The right side of a robot's forearm needs a cover over its middle drive and crank. People hold the arm here to lead it.

Take the wrist's centre as origin: z toward the hand, +x front, this cover at negative y.
- Frame: a face at y −21 with an M2.5 thread at x 0, z −160; a face at y −12.5 with a rubber sleeve, 2.8 mm bore and 3.5 long, at x 6.5, z −105.5.
- Crank and rod: swing out to y −27 near z −132, at x 14 to 22.5. A screw head on the rod's pin stands out to x 23.7, but only to y −24.9.
- Left half: meets this one at y 0 with a tongue 1.2 mm long, its outside 1.08 mm below the surface.
- Elbow-side cover: ends at z −171.3 and turns against this one.
- Cuff: takes over along a line from x 45, z −76 to x 22, z −77, where it bends with a 16 mm radius, and on to x −45, z −174. Its outside has a half width of 33.4 at z −148 and 26.8 at z −76, and this cover continues it.

Straight-opening mould, 1,000 pieces a year.

I mould this in ABS with a 2.1 mm wall, drawn along y. The outside follows the cuff's sections, so the surface runs on across the slanted seam, with 0.15 mm, measured along z, left between the edges at y 0. Both edges lean 0.6° for draft, so toward the side this gap opens to 1.3 mm along z, or 0.7 mm square across the seam. At the elbow end it starts at z −170, 1.3 mm from the cover that turns against it, and 1.7 mm at the side.

The wall is thick enough to split at the seam. A rebate leaves an outer lip of 1 mm, and the left half's tongue slides in behind it with 0.08 mm of play. When someone squeezes the forearm, this half's lip lands on the tongue and can't step inward. The left half's edge still can, as nothing lies behind its tongue. To stop that too, this half needs a few ribs 1.2 mm thick behind the tongue, 0.1 mm clear of it, before it is made.

One M2.5 screw in a 5.2 mm well holds the elbow end. At z −105.5 a gusseted peg of 2.9 mm goes into the sleeve while its gussets stand on the frame, so that end has no visible screw. Well, peg and rebate all draw along y, so no slide is needed. A shallow hollow shapes the front.

The part in CadQuery (millimetres):

```python
"""Forearm shell right."""

import math
import cadquery as cq

CLEARANCE = {2: 2.4, 2.5: 2.9, 3: 3.4, 4: 4.5, 5: 5.5}


def rounded(points, radii):
    """A closed wire through flat points, each corner with its radius."""
    ends = []
    for k, (p, r) in enumerate(zip(points, radii)):
        if not r:
            ends.append((p,))
            continue
        a, b = (points[k - 1] - p).normalized(), (points[(k + 1) % len(points)] - p).normalized()
        half = a.getAngle(b) / 2
        ends.append((p + a * (r / math.tan(half)), p + (a + b).normalized() * (r / math.sin(half) - r), p + b * (r / math.tan(half))))
    edges = []
    for here, there in zip(ends, ends[1:] + ends[:1]):
        if len(here) == 3:
            edges.append(cq.Edge.makeThreePointArc(*here))
        if (there[0] - here[-1]).Length > 1e-6:
            edges.append(cq.Edge.makeLine(here[-1], there[0]))
    return cq.Wire.assembleEdges(edges)


def outline(y, *points):
    """A wire at height y through points (x, z) or (x, z, corner radius)."""
    return rounded([cq.Vector(p[0], y, p[1]) for p in points], [p[2] if len(p) > 2 else 0 for p in points])


WALL, SEAM, DRAFT, EDGE_DRAFT = 1.8, 0.1, 0.02, 0.6  # draft as a slope, on edges in degrees
LAP_WALL, LAP, LIP = 2.1, 1.2, 1  # from the elbow up, each left half has a tongue that lies behind a lip of the right one
WELL_D, WELL_FLOOR = 5.2, 1.8  # recess for a cover screw
FORE_ROWS = [(-172, 32.5, -33, 32.5, 28, 20), (-148, 35, -35, 33.4, 24, 16.5), (-124, 34.5, -35, 32.6, 23, 14.5), (-100, 33, -33.5, 30, 22, 17), (-76, 31.2, -31, 26.8, 21, 19), (-52, 29.6, -29.6, 24, 17.5, 17.5), (-28, 28.6, -28.6, 22.2, 16.5, 16.5)]
FORE_START = -170
FORE_SCOOP = [(38, -166), (30.8, -153, 16), (32.2, -96, 8), (40, -92)]  # the hollow on the forearm's front
CUFF_LINE = [(45, -76), (22, -77, 16), (-45, -174)]
FORE_SCREWS = [(0, -160, 21)]
SMALL_GROMMET = (2.8, 3.6, 3.5)  # bore, outside, length
PEG_D = 3
FORE_PEG = (6.5, -105.5, 12.5)


def oval(row, depth):
    """A section of the forearm, moved inward; its ends pass the parting."""
    z, front, back, width, front_r, back_r = row
    side = depth * math.hypot(1, DRAFT)
    foot, top = -2 - depth / 2, width - depth
    points = [
        cq.Vector(front - side - DRAFT * foot, foot, z),
        cq.Vector(front - side - DRAFT * top, top, z),
        cq.Vector(back + side + DRAFT * top, top, z),
        cq.Vector(back + side + DRAFT * foot, foot, z),
    ]
    return rounded(points, [0, front_r - depth, back_r - depth, 0])


def fore_body(depth):
    scoop = outline(-5, *((x - depth, *rest) for x, *rest in FORE_SCOOP), (50, FORE_SCOOP[-1][1]), (50, FORE_SCOOP[0][1]))
    hollow = cq.Solid.extrudeLinear(scoop, [], cq.Vector(-DRAFT, 1, 0) * 55)
    return cq.Workplane(obj=cq.Solid.makeLoft([oval(row, depth) for row in FORE_ROWS])).cut(cq.Workplane(obj=hollow))


def post(x, z, y0, y1, d, taper=DRAFT):
    """A round post along y that widens from d at y0."""
    return cq.Workplane(obj=cq.Solid.makeCone(d / 2, d / 2 + taper * (y1 - y0), y1 - y0, cq.Vector(x, y0, z), cq.Vector(0, 1, 0)))


def drafted(y0, y1):
    """The forearm's extent as a prism along y that narrows by the draft of the covers' edges."""
    front, corner, back = [(x, z - 0.15, *r) for x, z, *r in CUFF_LINE]
    x_start = back[0] + (corner[0] - back[0]) * (FORE_START - back[1]) / (corner[1] - back[1])
    extent = outline(y0, (front[0], FORE_START), (x_start, FORE_START), corner, front)
    return cq.Workplane(obj=cq.Solid.extrudeLinear(extent, [], cq.Vector(0, y1 - y0, 0), EDGE_DRAFT))


def lapped_shell():
    """A half shell with the rebate of the right side."""
    below = cq.Workplane("XZ", origin=(0, LAP + 2 * SEAM, 0)).rect(120, 400).extrude(5)
    return (
        fore_body(0)
        .cut(fore_body(LAP_WALL))
        .intersect(drafted(SEAM, 50))
        .cut(fore_body(LIP).intersect(below))
    )


def peg(x, z, seat):
    """A peg with four gussets, which stand on the frame."""
    pin = post(x, z, seat - SMALL_GROMMET[2] + 0.3, 50, PEG_D - 0.1, 0.6 * DRAFT)
    base = cq.Workplane("XZ", origin=(x, seat, z))
    along = base.rect(6, 1.2).workplane(offset=-30).rect(15, 1.8).loft(ruled=True)
    across = base.rect(1.2, 6).workplane(offset=-30).rect(1.8, 15).loft(ruled=True)
    return pin.union(along).union(across).intersect(fore_body(WALL / 2)).intersect(drafted(-LAP - 10, 50))


def screw_wells(part, screws):
    for x, z, seat in screws:

        def lies(edge, r0, r1, y0, y1):
            return all(r0 < math.hypot(p.x - x, p.z - z) < r1 and y0 < p.y < y1 for p in edge.positions([0, 0.3, 0.6, 1]))

        part = (
            part.union(post(x, z, seat, 50, WELL_D + 2.6).intersect(fore_body(WALL / 2)))
            .cut(post(x, z, seat + WELL_FLOOR, 50, WELL_D))
            .cut(post(x, z, seat - 1, seat + 3, CLEARANCE[2.5]))
        )
        part = part.edges().filter(lambda e: lies(e, WELL_D / 2 + 1, WELL_D / 2 + 2.2, seat + 0.5, 50)).fillet(WALL / 3)
        part = part.edges().filter(lambda e: lies(e, WELL_D / 2 - 0.1, WELL_D / 2 + 0.1, seat + WELL_FLOOR - 0.1, seat + WELL_FLOOR + 0.1)).fillet(0.3)
    return part


part = screw_wells(lapped_shell(), FORE_SCREWS).union(peg(*FORE_PEG))

result = part.mirror("XZ")
```
